The front castors of a low warehouse vehicle are taller than the space under its steel base plate, so each needs a raised support over a 136 mm hole in that plate. From the castor's vertical axis and the plate's top, the castor's 76 mm square head bears upward at height 72 with four M6 threads on a 58 mm square, and a plastic splash guard 138 mm across stands round the wheel, with screw ears fore and aft. The castor can push up with 2.5 kN, up to 22 mm off its axis; two M5 posts for a cable connector, 58 apart, also stand on top, 46 mm to one side of the axis. The yearly need is 1,000.

A bridge over the hole does the job: one strip of 6 mm S235, laser-cut and bent twice into a U, with its legs welded to the base. It needs no tool of its own. The legs stand 140 apart inside, which clears the guard by 1 mm on each side. That leaves no room for a weld inside, so the fillets run along each leg's outer face and round its two edges only. They stand left and right, so the open ends leave room for the guard's ears.

The strip is 76 wide, like the castor's head. With the wheel trailing 22 mm toward one leg, that leg takes 1,630 N. At the screw line the bending moment is then at most 1,630 N × 44 mm = 72 N m, taking the legs as simple supports. Less two 6.6 holes, the section has 62.8 × 6² / 6 = 377 mm³, so the stress is about 190 MPa, under the steel's 235.

The inside bend radius is 8. The two M5 threads go straight into the 6 mm top, and both seats have them, so left and right are one part.

CAD program (build123d, mm):

```python
"""Castor seat."""

from build123d import *

BASE_Z, BASE_T = 24, 8
BASE_TOP = BASE_Z + BASE_T
CASTOR_H = 104
CASTOR_PLATE = 76
CASTOR_PITCH = 58
SEAT_T = 6
SEAT_W = 140
SEAT_R = 8
CONNECTOR_PITCH = 58
FRONT_CONNECTOR_OFF = 46
MIN_Z = (Align.CENTER, Align.CENTER, Align.MIN)
SUB = Mode.SUBTRACT


def square_of(w, h=None):
    return [(sx * w / 2, sy * (h or w) / 2) for sx in (-1, 1) for sy in (-1, 1)]


CLEAR = {3: 3.4, 4: 4.5, 5: 5.5, 6: 6.6, 8: 9, 10: 11}


def raised(points, z):
    return [(p[0], p[1], z) for p in points]


def holes(points, d, z0=-500, z1=500):
    with Locations(*raised(points, z0)):
        Cylinder(d / 2, z1 - z0, align=MIN_Z, mode=SUB)


def bent_sheet(line, t, r, width):
    """Sheet along a middle line in the xz plane, bent with the inside radius r."""
    with BuildPart(mode=Mode.PRIVATE) as sheet:
        with BuildSketch(Plane.XZ):
            with BuildLine():
                FilletPolyline(*line, radius=r + t / 2)
            trace(line_width=t)
        extrude(amount=width / 2, both=True)
    return sheet.part


CONNECTOR_SCREWS = [(-CONNECTOR_PITCH / 2, 0), (CONNECTOR_PITCH / 2, 0)]
SEAT_TOP = CASTOR_H + SEAT_T - BASE_TOP
SEAT_LINE = [(s * (SEAT_W + SEAT_T) / 2, z) for s, z in ((-1, 0), (-1, SEAT_TOP - SEAT_T / 2), (1, SEAT_TOP - SEAT_T / 2), (1, 0))]
SEAT_POSTS = [(FRONT_CONNECTOR_OFF, x) for x, _ in CONNECTOR_SCREWS]

with BuildPart() as seat:
    add(bent_sheet(SEAT_LINE, SEAT_T, SEAT_R, CASTOR_PLATE))
    holes(square_of(CASTOR_PITCH), CLEAR[6])
    holes(SEAT_POSTS, 5)

result = seat.part
```
